- Holds the bought aerator insert in a bath spout, and comes out for descaling. Datum: the spout's mouth; plus is into the spout.
- Spout: plain 24.2 mm bore to +1.5, M24 x 1 from +1.5 to +4.5, undercut to a flat seat at +6 with a 15 mm hole.
- Insert: 19.9 mm across from −6 to +1.9, with a rim 21 mm across from +1.9 to +3.9.
- Rubber washer: 21 x 15 x 2.5 mm, between rim and seat, to be squeezed by 0.4 mm.
- Undone with an ordinary spanner after years of limescale.
- Seen from the bath; water to 80 °C.
- 20,000 needed yearly.

This is a threaded ring, so it is turned from brass CW617N tube, which leaves little to bore out, and then chromed.

The outside is 24 mm throughout, with the M24 x 1 thread on its inner end. A relief, 22.6 mm across and 1.5 mm wide, lies in the spout's plain bore and gives the threading tool room.

Inside, a 20 mm bore steps up to 21.2 mm at +1.9. That ledge carries the insert's rim and presses it on the washer. The inner end stops at +5.5, half a millimetre short of the seat, so the washer closes before metal meets metal.

The housing stands 6.5 mm out of the mouth and covers the insert's end by 0.5 mm. Two milled flats, 22 mm apart and 3 mm high, take the spanner and leave a 1 mm wall. The outer edge is rounded to 1.5 mm.

CAD program (CadQuery, mm):

```python
"""Aerator housing."""

import cadquery as cq

M24 = (24, 1)
NIP = 0.2  # squeeze on each face of a flat washer
AERATOR_SEAT = 6
THROAT = 15
AERATOR_OUT, AERATOR_AF, AERATOR_FLAT, AERATOR_R = 6.5, 22, 3, 1.5
AERATOR_TOP, AERATOR_RELIEF = 5.5, (22.6, 0, 1.5)
INSERT_D, RIM_D, RIM_T = 20, 21.2, 2
AERATOR_WASHER = (21, THROAT, 2.5)  # it lies in the housing, on the insert's rim
RIM_Z = AERATOR_SEAT - AERATOR_WASHER[2] + 2 * NIP - RIM_T

relief_d, relief_low, relief_high = AERATOR_RELIEF
relief = (
    cq.Workplane("XY", origin=(0, 0, relief_low))
    .circle(M24[0] / 2 + 1)
    .circle(relief_d / 2)
    .extrude(relief_high - relief_low)
)

flats = (
    cq.Workplane("XY", origin=(0, 0, -AERATOR_OUT))
    .rarray(1, AERATOR_AF + 4, 1, 2)
    .rect(M24[0], 4)
    .extrude(AERATOR_FLAT)
)

housing = (
    cq.Workplane("XY", origin=(0, 0, -AERATOR_OUT))
    .circle(M24[0] / 2)
    .extrude(AERATOR_OUT + AERATOR_TOP)
    .faces(">Z").edges().chamfer(0.5)
    .faces("<Z").edges().fillet(AERATOR_R)
    .cut(relief)
    .faces(">Z").workplane()
    .cboreHole(INSERT_D, RIM_D, AERATOR_TOP - RIM_Z)
    .cut(flats)
)

result = housing
```
